- Sliding jaw of a two-jaw gripper, carrying a finger; 80 a year.
- Datum with the jaws closed: x from the plane where the pads meet, z forward from the guide's centre line, y from mid-thickness.
- Guide: rollers 2 mm in diameter and length, in two rows at right angles, run above and below on fixed square Vs. The Vs point at the jaw, their flanks meeting at y ±4.3, z 0. Travel 13 mm in x.
- Lever: a round nose 5.9 mm in diameter and 2.8 thick, at x 10.5, moving between z −2.3 and −1.
- Finger: seated at z 10, M4 screws at x 16.5 and 28, 3 mm dowels at x 6 and 22.3.
- Room: a slot 10.4 mm wide with its floor at z −6. The other jaw is this one turned by 180° about the line x 0, y 0.
- One jaw takes an M2 sensor stud on top, at x 10.3, z 6.3.
- Load: 96 N on the finger, 43 mm ahead of its seat. A grip every 5 s.

Rollers this small press hard on their tracks, and the tracks must stay true to each other. That asks for a case-hardening steel, 16MnCr5, milled soft and then hardened at grooves and socket, with its threads left soft. The four raceways are ground in one holding.

The jaw is 10 mm thick, for a slot of 10.4, and 35.6 long. A V groove runs the full length of each side, so the rollers keep their support over the whole travel. Each flank is 2.4 mm wide for the 2 mm rollers.

The lever enters a socket from behind, 6 × 5 mm and 8.1 deep, with a bevelled mouth. It sits between the grooves and leaves 0.8 mm walls at their floors, where no roller runs. That is the thinnest place.

The M4 threads are 7.1 mm deep. The jaw starts 0.4 mm from the middle, so worn pads can still close. The M2 hole is made in both jaws, so one part serves both sides.

The model, in CadQuery:

```python
"""Jaw. Here z is 66 more than in the brief: the guide's centre line lies at GUIDE_Z."""

import math
import cadquery as cq

PITCH = {2: 0.4, 3: 0.5, 4: 0.7, 5: 0.8}
DOWEL_PRESS = 0.02  # a dowel's tight hole is reamed under size
BODY_FRONT = 64
PIVOT_X = 17
JAW_STROKE = 13
NOSE_OUT = 6
JAW_T, JAW_BACK, JAW_FRONT, JAW_INNER, JAW_OUTER = 10, 60.4, 76, 0.4, 36
JAW_NOTCH, JAW_RADIUS = (3.3, 71.5), 2.1
SOCKET_X, SOCKET_W, SOCKET_TOP, SOCKET_MOUTH, SOCKET_RADIUS = PIVOT_X - JAW_STROKE / 2, 5, 68.5, 1.2, 1  # for the lever's nose, between the raceways
TARGET, TARGET_THREAD = (10.3, 72.3), 5.6
JAW_END_HOLE, JAW_END_THREAD = (JAW_OUTER, 0, 67.5), 3
GIB_T = 4
GUIDE_Z = BODY_FRONT + GIB_T / 2
ROLLER_D = 2
GIB_APEX = 4.3
GROOVE_FLOOR = 3.3
JAW_APEX = GIB_APEX - ROLLER_D * math.sqrt(2)
FINGER_SCREW_X = (16.5, 28)
FINGER_DOWEL_X = (6, 22.3)
FINGER_THREAD = 7.1
SMALL_DOWEL_DEPTH = 4


def tap_drill(d):
    return round(d - PITCH[d], 2)


def drill_depth(d, thread):
    return thread + 1.5 * PITCH[d] + 0.05


def holes(body, face, points, d, depth):
    """Plain holes, sunk into the face that the workplane lies on."""
    return body.copyWorkplane(face).pushPoints(points).hole(d, depth)


def tapped_holes(body, face, points, d, thread):
    body = holes(body, face, points, d, thread)
    return holes(body, face, points, tap_drill(d), drill_depth(d, thread))


def dowel_holes(body, face, points, d, depth, press=0):
    """Reamed for a dowel that goes in by depth, with a lead-in; the drill goes a little deeper."""
    reamed = d - press
    body = body.copyWorkplane(face).pushPoints(points).cskHole(reamed, reamed + 2 * 0.3, 90, depth)
    return holes(body, face, points, d - 0.2, depth + 0.6)


def vee(apex, start, end):
    """The corners (y, z) of a square V that opens toward +Y, between two heights."""
    return [(y, GUIDE_Z + side * (y - apex)) for y, side in ((end, -1), (start, -1), (start, 1), (end, 1))]


jaw = (
    cq.Workplane("XZ")
    .polyline([(JAW_NOTCH[0], JAW_BACK), (JAW_OUTER, JAW_BACK), (JAW_OUTER, JAW_FRONT), (JAW_INNER, JAW_FRONT), (JAW_INNER, JAW_NOTCH[1]), JAW_NOTCH])
    .close()
    .extrude(JAW_T / 2, both=True)
    .edges(cq.selectors.NearestToPointSelector((JAW_NOTCH[0], 0, JAW_NOTCH[1])))
    .fillet(JAW_RADIUS)
)

socket = (
    cq.Workplane("XY", origin=(SOCKET_X, 0, JAW_BACK))
    .rect(NOSE_OUT, SOCKET_W)
    .extrude(SOCKET_TOP - JAW_BACK)
    .edges("|Z")
    .fillet(SOCKET_RADIUS)
)
jaw = jaw.cut(socket)
mouth = jaw.faces("<Z").val().innerWires()[0]
jaw = jaw.newObject(mouth.Edges()).chamfer(SOCKET_MOUTH)

groove = cq.Workplane("YZ").polyline(vee(JAW_APEX, GROOVE_FLOOR, JAW_T / 2)).close().extrude(JAW_OUTER)
jaw = jaw.cut(groove).cut(groove.mirror("XZ"))

front = cq.Workplane("XY", origin=(0, 0, JAW_FRONT))
top = cq.Workplane("ZX", origin=(TARGET[0], JAW_T / 2, TARGET[1]))
end = cq.Workplane("YZ", origin=JAW_END_HOLE)
jaw = tapped_holes(jaw, front, [(x, 0) for x in FINGER_SCREW_X], 4, FINGER_THREAD)
jaw = dowel_holes(jaw, front, [(x, 0) for x in FINGER_DOWEL_X], 3, SMALL_DOWEL_DEPTH, DOWEL_PRESS)
jaw = tapped_holes(jaw, top, [(0, 0)], 2, TARGET_THREAD)
jaw = tapped_holes(jaw, end, [(0, 0)], 3, JAW_END_THREAD)

result = jaw
```
